- Keeps weld spatter off the ball screw and rails of a linear axis with 500 mm stroke. The axis lies on its side, so the cover stands on edge.
- Datum: the axis' mounting face, its middle, and its left end.
- It rests on two end plates, at 58 mm height: one from 0 to 15 mm along the axis, the other from 737 to 759 mm. Each has two M3 threads, 20 mm either side of the middle, at 7.5 and 742 mm. Their tops are flat to 43 mm either side of the middle, then slope to shoulders at 53 mm height, which start 50 mm from the middle.
- A bearing block, 104 mm wide and 53 mm high, stands under the cover from 687 to 709 mm.
- The carriage runs underneath. Its flat top is at 52 mm, and its two raised sides, 111 mm apart inside, reach 68 mm.
- A plate crosses the raised sides at 68 mm, so nothing may reach it.
- No load but the cover's own weight.
- Quantity: 200 a year.

The cover has to pass through a moving carriage, between its floor at 52 mm and the plate at 68 mm. A strip fixed only at its ends can do that.

An extruded 6063 section, sawn to 759 mm, gives the shape along the whole length without bending. It is 107 mm wide, which leaves 2 mm to each raised side. The middle is 3 mm thick, and its outside lies at 61 mm, 7 mm short of the crossing plate. The edges drop 4.5 mm, to within 1.5 mm of the carriage's floor: this narrows the way in for spatter and stiffens the strip over its 722 mm free span. As it stands on edge, its 0.7 kg hardly bends it, but a push at mid-length can still make it touch the carriage.

Four countersunk M3 holes keep the screw heads flush.

The model, in CadQuery:

```python
"""X cover: x from the axis' left end, y from its middle, z from the end plates' tops, 58 mm above its mounting face."""

import cadquery as cq

SIDES = (-1, 1)
CLEAR = {3: 3.4, 4: 4.5, 5: 5.5, 6: 6.6, 8: 9}
COUNTERSINK = {3: 6.8, 4: 9.1, 5: 11.3, 6: 13.5, 8: 18}
X_STROKE = 500
OVERTRAVEL = 7
END_T = 15
MOTOR_PLATE_T = 22
BUFFER = 10
CARRIAGE_X = (-64, 74)
BEARING_BLOCK_T = 22
COUPLING_ROOM = 28
COVER_W, COVER_T, COVER_SCREW_Y, COVER_SCREW_IN = 107, 3, 20, (7.5, 17)
CARRIAGE_HOME = END_T + BUFFER + OVERTRAVEL - CARRIAGE_X[0]


def bearing_block_x(stroke):
    return CARRIAGE_HOME + stroke + OVERTRAVEL + CARRIAGE_X[1] + BUFFER


def base_end(stroke):
    return bearing_block_x(stroke) + BEARING_BLOCK_T + COUPLING_ROOM


def module_length(stroke):
    return base_end(stroke) + MOTOR_PLATE_T


def cover_screws(stroke):
    return [(x, s * COVER_SCREW_Y) for x in (COVER_SCREW_IN[0], module_length(stroke) - COVER_SCREW_IN[1]) for s in SIDES]


def mirrored_half(points):
    return points + [(-a, b) for a, b in reversed(points) if a]


def module_cover_section():
    half = COVER_W / 2
    return mirrored_half([(44, 0), (half - 2.5, -4.5), (half, -4.5), (half, -2), (45, COVER_T)])


def module_cover(stroke):
    return (
        cq.Workplane("YZ")
        .polyline(module_cover_section())
        .close()
        .extrude(module_length(stroke))
        .faces(">Z")
        .workplane(origin=(0, 0, COVER_T))
        .pushPoints(cover_screws(stroke))
        .cskHole(CLEAR[3], COUNTERSINK[3], 90)
    )


result = module_cover(X_STROKE)
```
